This drum winds the 0.8 mm cord that lifts a prize crane's hook: 430 mm of travel plus some reserve turns, at about 80 mm/s from a motor turning at 75 rpm. Measured from the face of the rear plate, a fixed 6 mm axle reaches out 18.5 mm, the cord runs off around 11 mm, and the motor's 6 mm shaft comes the other way with its end at 27 mm, a 2.5 × 16 mm cross pin at 31 mm and its housing at 40 mm; shaft and axle may be 1 mm out of line. The motor gives 0.5 N m at most, the cord pulls up to 40 N, the carriage's floor lies 22 mm below the axis, and 300 drums a year run dry. A fixed sheet keeper, which holds slack cord on the drum, runs 15.6 mm below the axis; its 1.5 mm foot lies on the rear plate, 7 mm from the axis at the nearest.

Speed sets the barrel: at 20 mm, with the cord's own thickness, one turn winds 65 mm, or 82 mm/s at 75 rpm. The travel takes 6.6 turns, and with three in reserve they fill under 8 mm of the 10 mm barrel in one layer. Flanges of 30 mm keep the cord in and clear the keeper by 0.6 mm, and a 1.5 mm hole in one of them takes its knotted end.

I turn it from acetal, which runs dry on the steel axle in a 6.2 mm bore. The whole barrel lies over the axle, so the axle takes the cord's side pull and the motor's shaft doesn't.

The 16 mm hub takes the drive. Its socket is 8 mm for the 6 mm shaft and its slot 4.5 mm for the 2.5 mm pin, which leaves 1 mm each way for misalignment. The same play lets the pin stand up to 7° askew in the slot, so it bears on the flank's outer edge and not along its whole 4 mm. If only one end of the pin bears, 0.5 N m at 7.7 mm radius is 65 N. Acetal yields at about 65 MPa, so full torque dents that edge until some 1 mm² carries the pin: a dent about 1.2 mm long and 0.16 mm deep. That adds about 1° of play, and the drive still works.

CAD program (build123d, mm):

```python
"""Drum. z = 0 is the hub's end at the motor, 34 mm from the rear plate's face, and z runs towards that plate."""

import math
from build123d import *

SHEET = 1.5
LEAD = 0.3  # lead-in of a bore
SHAFT_D = 6
DRIVE_PIN_D = 2.5
DRUM_BORE = 6.2
FLOAT = 1  # so far may the gearmotor's shaft stand off the axle; the hook's weight keeps the pin on one flank
DRUM_HUB_D = 16
DRUM_HUB_L = 16
DRUM_SOCKET_L = 9
DRUM_SLOT_L = 5
DRUM_BOSS_D, DRUM_BOSS_L = 10, 3.7
BARREL_D, BARREL_L, DRUM_FLANGE_D, DRUM_FLANGE_T = 20, 10, 30, 2
CORD_HOLE_D = 1.5


def level(z):
    """Sketch plane (x, y) that faces up."""
    return Plane.XY.offset(z)


def under(z):
    """Sketch plane (x, -y) that faces down."""
    return Plane((0, 0, z), (1, 0, 0), (0, 0, -1))


def outline(plane, corners):
    """A sketch through corners (u, v), or (u, v, radius) where one is rounded."""
    if sum(a[0] * b[1] - a[1] * b[0] for a, b in zip(corners, corners[1:] + corners[:1])) < 0:
        corners = corners[::-1]
    turns = []
    for before, corner, after in zip(corners[-1:] + corners, corners, corners[1:] + corners[:1]):
        at, radius = Vector(corner[:2]), sum(corner[2:])
        a, b = (Vector(before[:2]) - at).normalized(), (Vector(after[:2]) - at).normalized()
        half = math.radians(a.get_angle(b)) / 2
        run = radius / math.tan(half)
        turns.append((at + a * run, at + (a + b).normalized() * radius * (1 / math.sin(half) - 1), at + b * run) if radius else (at, at, at))
    edges = []
    for (start, middle, end), following in zip(turns, turns[1:] + turns[:1]):
        if (end - start).length > 1e-6:
            edges.append(Edge.make_three_point_arc(start, middle, end))
        if (following[0] - end).length > 1e-6:
            edges.append(Edge.make_line(end, following[0]))
    return plane * Face(Wire(edges))


def panel(plane, us, vs, radius=0):
    """A rectangular sketch between two values each way."""
    return outline(plane, [(us[0], vs[0], radius), (us[1], vs[0], radius), (us[1], vs[1], radius), (us[0], vs[1], radius)])


def span(middle, width):
    return middle - width / 2, middle + width / 2


def holes(plane, points, d, depth=SHEET, point=False):
    """Holes from a face inward; point leaves the drill's cone."""
    tip = d / 2 / math.tan(math.radians(59)) if point else 0
    sunk(plane, points, [(d / 2, 0), (d / 2, depth), (0, depth + tip)])


def sunk(plane, points, profile):
    """Stepped or countersunk holes from a face inward, by their (radius, depth) profile."""
    tool = Solid.revolve(outline(Plane.XZ, [(0, 0), *[(r, -depth) for r, depth in profile]]), 360, Axis.Z)
    add([plane.location * Location(at) * tool for at in points], mode=Mode.SUBTRACT)


def mouths(plane, points, d):
    """Lead-in chamfers on bores."""
    sunk(plane, points, [(d / 2 + LEAD, 0), (d / 2, LEAD), (0, LEAD)])


def spun(profile):
    """The half section (radius, z) of a turned piece."""
    return outline(Plane.XZ, profile)


BARREL_Z = (DRUM_HUB_L + DRUM_FLANGE_T, DRUM_HUB_L + DRUM_FLANGE_T + BARREL_L)
DRUM_BACK = BARREL_Z[1] + DRUM_FLANGE_T
DRUM_L = DRUM_BACK + DRUM_BOSS_L
DRUM = [(DRUM_BORE / 2, 0), (DRUM_HUB_D / 2 - 0.5, 0), (DRUM_HUB_D / 2, 0.5), (DRUM_HUB_D / 2, DRUM_HUB_L), (DRUM_FLANGE_D / 2 - 0.3, DRUM_HUB_L),
        (DRUM_FLANGE_D / 2, DRUM_HUB_L + 0.3), (DRUM_FLANGE_D / 2, DRUM_BACK - 0.3), (DRUM_FLANGE_D / 2 - 0.3, DRUM_BACK), (DRUM_BOSS_D / 2, DRUM_BACK),
        (DRUM_BOSS_D / 2, DRUM_L), (DRUM_BORE / 2, DRUM_L)]
DRUM_SOCKET_D, DRUM_SLOT_W = SHAFT_D + 2 * FLOAT, DRIVE_PIN_D + 2 * FLOAT
CORD_HOLE_AT = (-(BARREL_D + CORD_HOLE_D) / 2 - 0.2, 0)

with BuildPart() as part:
    revolve(spun(DRUM), Axis.Z)
    revolve(panel(Plane.XZ, (BARREL_D / 2, DRUM_FLANGE_D), BARREL_Z), Axis.Z, mode=Mode.SUBTRACT)
    holes(under(0), [(0, 0)], DRUM_SOCKET_D, DRUM_SOCKET_L, point=True)
    mouths(under(0), [(0, 0)], DRUM_SOCKET_D)
    mouths(level(DRUM_L), [(0, 0)], DRUM_BORE)
    extrude(panel(level(0), span(0, 2 * DRUM_HUB_D), span(0, DRUM_SLOT_W)), DRUM_SLOT_L, mode=Mode.SUBTRACT)
    holes(level(BARREL_Z[0]), [CORD_HOLE_AT], CORD_HOLE_D, DRUM_FLANGE_T)

result = part.part
```
